The rear end of a robot's servo motor must close to IP64 and open again for service with few screws. Datum: the housing's rear face and the shaft axis, positions (across, up), with across to the right as seen from the shaft end.
- Housing: about 94 mm square, register bore 80.8 x 2.5 deep.
- Opening to seal: 80 mm round, with side arms to ±41.5 across and ±16 up, an upper arm with corners at (-25.5, 40) and (16, 40), and a lower arm with corners at (-16, -40) and (25.5, -40).
- Two M4 x 35 pan screws at (42, 23.5) and (-42, -23.5); their threads start 22 mm inside the housing and are 7.5 mm deep.
- Screw heads and leads stand 2 mm out of the housing, within 32 mm of the axis.
- A 5 mm key must pass along each corner at (35.4, 35.4).
- Room behind the housing: 15 mm, screw heads included.
- 20,000 a year.

A die-cast A380 lid, 9 mm deep, is stiff enough to press a seal with only two screws. The inside is hollowed 5 mm, which clears the screw heads and leads and leaves a back 4 mm thick in the middle. The back is slightly crowned from top to bottom.

The spigot is 2 mm high in a register of 2.5 mm, so the lid seats on its sealing face alone. The seal can't be a plain circle, because the opening has arms. Its groove follows the opening 1.8 mm outside it and passes inside both screws. At 1.15 mm deep it squeezes a 1.5 mm cord by 23%.

The screw seats lie 2 mm below the top of the crown, which leaves 7 mm under the heads and 6 mm of thread in the housing. The corners are fluted for the key. Only the joint face, spigot, groove and holes are machined.

CAD program (FreeCAD, mm):

```python
"""Cover. Z = 0 is the joint face, on the housing's rear face; Z points into the housing, X across and Y up."""

import math
import FreeCAD as App
import Part
from FreeCAD import Vector

COVER_L = 9
COVER_W = 94
FLUTE_DEPTH, FLUTE_R, EDGE_R = 17.5, 8, 2  # the flutes let a key reach the mounting screws
COVER_DRAFT = 2
STOCK = 0.5
FLANGE_W = 96
RECESS_DRAFT = 4
COVER_SCREW_AT = (42, 23.5)
COVER_POCKET = (18, 5.5, 4.8, 2)
M4_HOLE = 4.5
SEAL_GROOVE_W = 2
HOUSING_ROOM_R = 40
NICHE_REACH, NICHE_SIDE, NICHE_WIDE_SIDE, NICHE_R, NICHE_BLEND = 41.5, 16, 25.5, 3.5, 6.5
COVER_CROWN_R, COVER_EDGE_R = 450, 1.5  # its back is bowed from top to bottom
COVER_SPIGOT_D, COVER_SPIGOT_H, COVER_PLAY, COVER_ROOM_D, COVER_WALL = 80.8, 2, 0.1, 76, 4
COVER_SEAL_OUT, FACE_GROOVE_DEPTH = 1.8, 1.15  # the seal's middle, outside the room; its groove squeezes it 23%

AXIS = Vector(0, 0, 1)


def tan(degrees):
    return math.tan(math.radians(degrees))


def toward(start, target, distance):
    """The point at a distance from start, on the way to target."""
    return start + (target - start).normalize() * distance


def arc(centre, start, end):
    """The shorter arc from start to end."""
    middle = toward(centre, (start + end) * 0.5, (start - centre).Length)
    return Part.Arc(start, middle, end).toShape()


def rounded(corners, z):
    """The closed outline with square corners (x, y, radius), at height z."""
    points = [Vector(x, y, z) for x, y, _ in corners]
    bends = []
    for i, (_, _, radius) in enumerate(corners):
        point = points[i]
        start = toward(point, points[i - 1], radius)
        end = toward(point, points[(i + 1) % len(points)], radius)
        bends.append((start + end - point, start, end))
    edges = []
    for i, (centre, start, end) in enumerate(bends):
        edges.append(arc(centre, start, end))
        edges.append(Part.LineSegment(end, bends[(i + 1) % len(bends)][1]).toShape())
    return Part.Wire(edges)


def body_outline(z):
    """The square with a round flute in each corner; the draft starts at Z = STOCK."""
    inset = (STOCK - z) * tan(COVER_DRAFT)
    side = COVER_W / 2 - inset
    flute = COVER_W / 2 - FLUTE_DEPTH - inset
    corners = []
    for c, s in ((1, 0), (0, 1), (-1, 0), (0, -1)):
        for x, y, radius in ((side, flute, EDGE_R - inset), (flute, flute, FLUTE_R + inset), (flute, side, EDGE_R - inset)):
            corners.append((c * x - s * y, s * x + c * y, radius))
    return rounded(corners, z)


def screw_pocket(screw, pocket):
    """The pocket that takes a screw head; it opens to a side and to a flute."""
    side, under, radius, height = pocket
    sections = []
    for z, grow in ((height - COVER_L, 0), (-COVER_L, height * tan(2 * RECESS_DRAFT))):
        x0, y0 = screw[0] - under - grow, side - grow
        x1, y1 = x0 + 2 * (FLUTE_DEPTH + grow), y0 + 2 * (FLUTE_DEPTH + grow)
        r = radius + grow
        sections.append(rounded([(x0, y0, r), (x1, y0, r), (x1, y1, r), (x0, y1, r)], z))
    return Part.makeLoft(sections, True, True)


def resolver_room(grow=0):
    """The housing's opening: a round room with arms to both sides, above and below. Grown, it is the way of the cover's seal."""
    room, corner, blend = HOUSING_ROOM_R + grow, NICHE_R + grow, NICHE_BLEND - grow
    reach = HOUSING_ROOM_R + NICHE_BLEND  # from the axis to the centres of the blends

    def blend_centre(niche, turn):
        d = niche.Length
        spread = math.acos((reach**2 + d**2 - (NICHE_R + NICHE_BLEND)**2) / (2 * reach * d))
        angle = math.atan2(niche.y, niche.x) + turn * spread
        return Vector(reach * math.cos(angle), reach * math.sin(angle), 0)

    # centres of the niches' corners
    middle = Vector(0, 0, 0)
    right = Vector(NICHE_REACH - NICHE_R, NICHE_SIDE - NICHE_R, 0)
    near = Vector(NICHE_SIDE - NICHE_R, HOUSING_ROOM_R - NICHE_R, 0)
    far = Vector(NICHE_R - NICHE_WIDE_SIDE, HOUSING_ROOM_R - NICHE_R, 0)
    left = Vector(-right.x, right.y, 0)

    # centres of the blends between the niches and the round room
    b1 = blend_centre(right, 1)
    b2 = blend_centre(near, -1)
    x = NICHE_WIDE_SIDE + NICHE_BLEND
    b3 = Vector(-x, math.sqrt(reach**2 - x**2), 0)
    b4 = Vector(-b1.x, b1.y, 0)

    start = right + Vector(corner, 0, 0)
    path = [  # (centre, end); no centre: a straight line
        (right, toward(right, b1, corner)),
        (b1, toward(middle, b1, room)),
        (middle, toward(middle, b2, room)),
        (b2, toward(near, b2, corner)),
        (near, near + Vector(0, corner, 0)),
        (None, far + Vector(0, corner, 0)),
        (far, far - Vector(corner, 0, 0)),
        (None, b3 + Vector(blend, 0, 0)),
        (b3, toward(middle, b3, room)),
        (middle, toward(middle, b4, room)),
        (b4, toward(left, b4, corner)),
        (left, left - Vector(corner, 0, 0)),
        (None, Vector(-start.x, -start.y, 0)),
    ]
    half = []
    for centre, end in path:
        half.append(arc(centre, start, end) if centre is not None else Part.LineSegment(start, end).toShape())
        start = end
    return Part.Face(Part.Wire(half + [edge.rotated(middle, AXIS, 180) for edge in half]))


def cover_casting():
    top, floor = COVER_SPIGOT_H + STOCK, -COVER_L + COVER_WALL
    casting = Part.makeLoft([body_outline(0), body_outline(-COVER_L - STOCK)], True, True)
    crown = Part.makeCylinder(COVER_CROWN_R, FLANGE_W, Vector(-FLANGE_W / 2, 0, COVER_CROWN_R - COVER_L), Vector(1, 0, 0))
    casting = casting.common(crown).removeSplitter()
    back = min(casting.Faces, key=lambda f: f.CenterOfMass.z)
    casting = casting.makeFillet(COVER_EDGE_R, back.Edges)

    spigot = Part.makeCylinder((COVER_SPIGOT_D - COVER_PLAY) / 2, COVER_SPIGOT_H)
    spigot = spigot.makeChamfer(0.3, [e for e in spigot.Edges if e.CenterOfMass.z > COVER_SPIGOT_H - 0.01])
    casting = casting.fuse(spigot).removeSplitter()

    room_r = COVER_ROOM_D / 2
    room = Part.makeCone(room_r - (top - floor) * tan(RECESS_DRAFT), room_r, top - floor, Vector(0, 0, floor))
    room = room.makeFillet(1.5, [e for e in room.Edges if e.CenterOfMass.z < floor + 0.01])
    casting = casting.cut(room)

    pocket = screw_pocket(COVER_SCREW_AT, COVER_POCKET)
    return casting.cut(pocket).cut(pocket.rotated(Vector(0, 0, 0), AXIS, 180))


cover = cover_casting()
for side in (1, -1):
    x, y = side * COVER_SCREW_AT[0], side * COVER_SCREW_AT[1]
    cover = cover.cut(Part.makeCylinder(M4_HOLE / 2, COVER_L, Vector(x, y, -COVER_L)))

# groove for the seal
depth = Vector(0, 0, -FACE_GROOVE_DEPTH)
groove = resolver_room(COVER_SEAL_OUT + SEAL_GROOVE_W / 2).extrude(depth)
groove = groove.cut(resolver_room(COVER_SEAL_OUT - SEAL_GROOVE_W / 2).extrude(depth))
cover = cover.cut(groove)

result = cover.removeSplitter()
Part.show(result)
```
